Behind a mower's reel runs a smooth roller that carries the cutting unit over the turf; this is its barrel. An end piece is fitted into each end, with a spigot 45.06 mm in diameter and 22 mm long and a rim 16 mm wide outside the barrel; the whole roller is to be 688 mm long. The bearings in the end pieces stand 673 mm apart. A fixed bar ahead comes within 28 mm of the roller's axis. On a hump the whole unit, 640 N, may rest on the middle, and the cut must stay even across the width. It rolls all day in wet grass and sand. We build 300 a year.

Stiffness counts here, since a barrel that sags shows in the cut. The bar ahead limits the radius to less than 28 mm, so I take a 50 mm tube, which leaves 3 mm for clippings to pass.

With a 4 mm wall, 640 N in the middle bends it by about 0.13 mm, which no one sees in grass. The stress is 640 × 673 / 4 / 6,160 = 17 MPa, so plain S235 will do.

Precision tube is straight and round as bought, so only the ends are turned: faced to 656 mm, which with two 16 mm rims makes 688, and bored to 45 mm for the spigots. The 0.06 mm of interference holds them without screws. The bores are 23 mm deep, 1 mm more than the spigot, so that the rim seats on the tube's face. The wall there is 2.5 mm, but close to the bearings the bending is small. Zinc plating keeps off the rust only until the sand has worn it from the outside. After that the bare steel rusts a little whenever the mower stands, which a wall at 17 MPa can spare.

CAD program (OpenSCAD, mm):

```openscad
// Rear roller tube.

$fn = 96;

ROLLER_X = 344;
REAR_ROLLER_D = 50;
REAR_ROLLER_WALL = 4;
REAR_END_L = 16;  // the bearing lies outside the tube, whose grip would close its seat
SEAT_WALL = 2.5;  // the tubes are bored for their ends
SEAT_L = 22;

edge = 0.5;  // outer corners are chamfered

d = REAR_ROLLER_D;
wall = REAR_ROLLER_WALL;
length = 2 * (ROLLER_X - REAR_END_L);

seat_r = d / 2 - SEAT_WALL;
seat_l = SEAT_L + 1;
bore_r = d / 2 - wall;

// Half section of the tube
module section() {
    polygon([
        // outside
        [d / 2 - edge, 0],
        [d / 2, edge],
        [d / 2, length - edge],
        [d / 2 - edge, length],
        // upper seat
        [seat_r + edge, length],
        [seat_r, length - edge],
        [seat_r, length - seat_l],
        // bore
        [bore_r + edge, length - seat_l],
        [bore_r, length - seat_l - edge],
        [bore_r, seat_l + edge],
        [bore_r + edge, seat_l],
        // lower seat
        [seat_r, seat_l],
        [seat_r, edge],
        [seat_r + edge, 0]
    ]);
}

rotate_extrude() section();
```
